- Makes a flat floor on a round arm tube for a drone's motor driver, and closes the driver's case from below.
- Datum: the tube's axis, z up; x = 0 at the rotor, negative toward the body.
- Tube: carbon, 49.8 mm outside.
- Case: open underneath, its rim at z = 28, from x = -198 to -63. Over its main length it is 52 mm wide outside and 45 inside.
- Two straps, 16 wide, at x = -167 and -115, come up past the tube. Their inner faces are 49.8 mm apart. They pull the case down on this part, which is its only load.
- Cables rise from the tube through a bought oval grommet for a 40 x 26 mm hole with 8 mm corners, centred at x = -172.
- Rain and dust must stay out.
- 720 a year.

The shape is the same all along the tube except for one slot, so it is extruded in 6063, sawn to 135 mm and milled once. At 720 a year, almost 100 m of section, the die is worth having.

Underneath, a 25 mm radius fits the tube with 0.1 mm for adhesive. The top is flat at z = 28, which leaves 3 mm over the tube's crown.

The width is caught between two neighbours. It must be over 45 mm to close the case and under 49.8 to pass between the straps. At 49 mm it laps 2 mm under each of the case's walls, where a bead of sealant goes, and stays 0.4 mm clear of each strap.

Only a lip 2.5 mm thick needs that width; below it the body narrows to 37 mm and rests on the tube's shoulders. The slot is 40 x 26 mm to suit the grommet. It comes near one end, and 6 mm of floor remain beyond it.

The model, in CadQuery:

```python
"""Driver saddle."""

import cadquery as cq

TUBE_BORE = 50
CASE_X0 = -198
CASE_NOSE = -63
CASE_Z0 = 28
SADDLE_W = 49
SADDLE_Z = 19
CABLE_SLOT = (-172, 40, 26)


def both_sides(half):
    """An outline from its half on +y."""
    return half + [(-y, z) for y, z in half[::-1]]


def saddle_section():
    """The driver's floor, in y and z; it is bonded on the tube."""
    corners = both_sides([(SADDLE_W / 2, CASE_Z0), (SADDLE_W / 2, CASE_Z0 - 2.5), (18.5, CASE_Z0 - 2.5), (18.5, SADDLE_Z)])
    return cq.Sketch().polygon(corners + corners[:1]).circle(TUBE_BORE / 2, mode="s")


at, length, width = CABLE_SLOT
cable_slot = (
    cq.Workplane("XY")
    .center(at, 0)
    .rect(length, width)
    .extrude(CASE_Z0)
    .edges("|Z")
    .fillet(8)
)
saddle = (
    cq.Workplane("YZ", origin=(CASE_X0, 0, 0))
    .placeSketch(saddle_section())
    .extrude(CASE_NOSE - CASE_X0)
    .cut(cable_slot)
)

result = saddle
```
